- Links a linear actuator to the tilting head of a tiller. All positions are from the machine's middle plane.
- Actuator eye: 24 mm wide, bore 20.1 mm, in the middle.
- Two cheek plates with 20.5 mm bores, inner faces 12.5 mm out.
- Beyond them, tubes with a 20.4 mm bore run out to 188 mm on each side.
- A cap with a 6.6 mm hole must be held against each tube's outer end.
- Worst load: the actuator stalls at 4,800 N while the tubes rest on two supports, 178 mm out on each side.
- The pin goes in from one side. Wet and muddy.
- 20 a year.

At stall, half the load bends the pin over the distance from support to eye: 2,400 N × (178 − 6) mm = 413 N·m. The bores allow a 20 mm pin, whose section modulus is 785 mm³, so the stress is about 526 MPa if the tubes give no help. Plain C45 would be at or past its yield. 42CrMo4, bought already quenched and tempered, yields at 750 MPa or more in this size and needs no hardening afterwards.

The pin is a plain length of bright bar, 376 mm long and flush with the tubes' ends, so it slides through from either side. Each end is tapped M6, 14 mm deep, for the screw that holds its cap. Zinc plating keeps it from rusting into the bores.

CAD program (FreeCAD, mm):

```python
"""Cross pin, along Z from one end at z = 0; the machine's middle plane lies at z = 188."""

import FreeCAD as App
import Part
from FreeCAD import Vector

UP = Vector(0, 0, 1)
DOWN = Vector(0, 0, -1)
PITCH = {3: 0.5, 4: 0.7, 5: 0.8, 6: 1, 8: 1.25, 10: 1.5, 12: 1.75, 16: 2}
CORE = {4: 3.3, 5: 4.2, 6: 5, 8: 6.8, 10: 8.5, 12: 10.2}


def tapped(at, along, size, depth):
    start = at - along
    core = Part.makeCylinder(CORE[size] / 2, depth + 3 * PITCH[size] + 1, start, along)
    thread = Part.makeCylinder(size / 2, depth + 1, start, along)
    return core.fuse(thread)


BOSS_END = 188
CROSS_PIN_D = 20

bar = Part.makeCylinder(CROSS_PIN_D / 2, 2 * BOSS_END)
holes = [tapped(Vector(0, 0, z), along, 6, 14) for z, along in ((0, UP), (2 * BOSS_END, DOWN))]

result = bar.cut(holes).removeSplitter()
Part.show(result)
```
